Between a ball screw and its motor a loose disc slides sideways to take up misalignment. This part is the screw's half of that coupling. Distances run from the screw's end, positive towards the motor.
- Screw end: 5.99 mm diameter, back to a shoulder at -12.2.
- Disc: 17 mm across, near face at +4.75. A tenon on it, 4.44 wide, 12.5 long and 2.5 high, points to the screw.
- The disc may run 0.25 mm off axis. It is laid in first and must stay put while the motor is fitted blind.
- Motor hub: 17 mm across, from +8.
- Motor shaft: 5 mm, ending at +2; no contact allowed.
- Plate bore: 22 mm, from +12. Side walls stand 33 mm apart.
- Torque 0.45 N m at stall, both ways; 1,200 rpm.
- It must come off the screw again, with a key from above.
- 2,000 a year.

A clamp grips a plain shaft without marking it and comes off again, so this is a slit sleeve, turned from 7075-T6, 20 mm across and 25 long.

One M2.5 at 1.2 N m pulls about 2.4 kN. The slit runs past the bore and leaves a 4 mm hinge, so the lever of 14.5 to 8 mm raises the grip to 4.3 kN. At friction 0.12 that holds about 3 N m. A cross slit through half the section, just beyond the screw's end, lets the clamp close without dragging the motor end along.

The motor end is a skirt, 18 mm inside and 8.5 deep. It keeps the loose disc within 0.5 mm of centre until the hub arrives.

The slot in its floor is 4.5 mm wide, 0.06 more than the tenon. Its straight part is 13.1 mm long, which lets the tenon move 0.3 mm each way. The 6 mm bore clears the motor shaft by 0.5 mm all round.

The model, in build123d:

```python
"""Coupling. A clamp sleeve: slit along one side, and half across so that the screw's end grips by itself. The slot for the disc lies under its skirt. z = 0 is the skirt's mouth, 13 mm beyond the screw's end, and z runs toward the screw."""

from build123d import *

CLEAR = {2: 2.4, 2.5: 2.9, 3: 3.4, 4: 4.5, 5: 5.5}  # clearance holes
LEAD_IN = 0.3  # chamfer at the mouth of seats and bores
BREAK = 0.3  # chamfer on the skirt's outer rim
DRIVE_D = 6
COUPLING_D, COUPLING_L, COUPLING_CHAMFER = 20, 25, 0.5
SLIT = 0.6
CLAMP_HINGE = 4  # the long slit runs on past the bore and leaves a hinge
CLAMP_X, CLAMP_END, CLAMP_SEAT, CLAMP_SINK_D = -6.5, 6, 2.6, 5.3
SKIRT_BORE, SKIRT_L = 18, 8.5
WAY_W, WAY_L = 4.5, 17.6  # the slot in which the disc's tenon slides
TENON_H = 2.5
LOW = (Align.CENTER, Align.CENTER, Align.MIN)
HIGH = (Align.CENTER, Align.CENTER, Align.MAX)


def outline(corners):
    """A sketch through corners (x, y, radius)."""
    with BuildSketch() as sketch:
        Polygon(*[(x, y) for x, y, _ in corners], align=None)
        for radius in {r for _, _, r in corners if r}:
            fillet([sketch.vertices().sort_by_distance((x, y, 0))[0] for x, y, r in corners if r == radius], radius)
    return sketch.sketch


def turned(corners):
    """A solid of revolution about z, from corners (r, z) or (r, z, radius)."""
    return revolve(Plane.XZ * outline([(*c, 0)[:3] for c in corners]), Axis.Z, mode=Mode.PRIVATE)


SLEEVE_SCREW = Location((CLAMP_X, CLAMP_SEAT, COUPLING_L - CLAMP_END), (-90, 0, 0))


def clamp_cuts(screw, d, length):
    """A clamp's counterbore, which is open to the side, its clearance hole and thread, and its long slit."""
    with BuildPart() as cuts:
        with Locations(screw):
            Cylinder(CLAMP_SINK_D / 2, d / 2, align=LOW)
            Box(d / 2, CLAMP_SINK_D, d / 2, align=(Align.MAX, Align.CENTER, Align.MIN))
            Cylinder(CLEAR[2.5] / 2, screw.position.Y, align=HIGH)
            Cylinder(2.5 / 2, d, align=HIGH)
        with Locations((d / 2 - CLAMP_HINGE, 0, 0)):
            Box(d, SLIT, length, align=(Align.MAX, Align.CENTER, Align.MIN))
    return cuts.part


r, c, skirt, drive = COUPLING_D / 2, COUPLING_CHAMFER, SKIRT_BORE / 2, DRIVE_D / 2
with BuildPart() as coupling:
    add(turned([(skirt + LEAD_IN, 0), (r - BREAK, 0), (r, BREAK), (r, COUPLING_L - c), (r - c, COUPLING_L), (drive + LEAD_IN, COUPLING_L),
                (drive, COUPLING_L - LEAD_IN), (drive, SKIRT_L), (skirt, SKIRT_L), (skirt, LEAD_IN)]))
    with BuildSketch(Plane.XY.offset(SKIRT_L)):
        SlotOverall(WAY_L, WAY_W, rotation=90)
    extrude(amount=TENON_H, mode=Mode.SUBTRACT)
    add(clamp_cuts(SLEEVE_SCREW, COUPLING_D, COUPLING_L), mode=Mode.SUBTRACT)
    with Locations((0, 0, COUPLING_L / 2)):
        Box(2 * COUPLING_D, r, SLIT, align=(Align.CENTER, Align.MIN, Align.CENTER), mode=Mode.SUBTRACT)

result = coupling.part
```
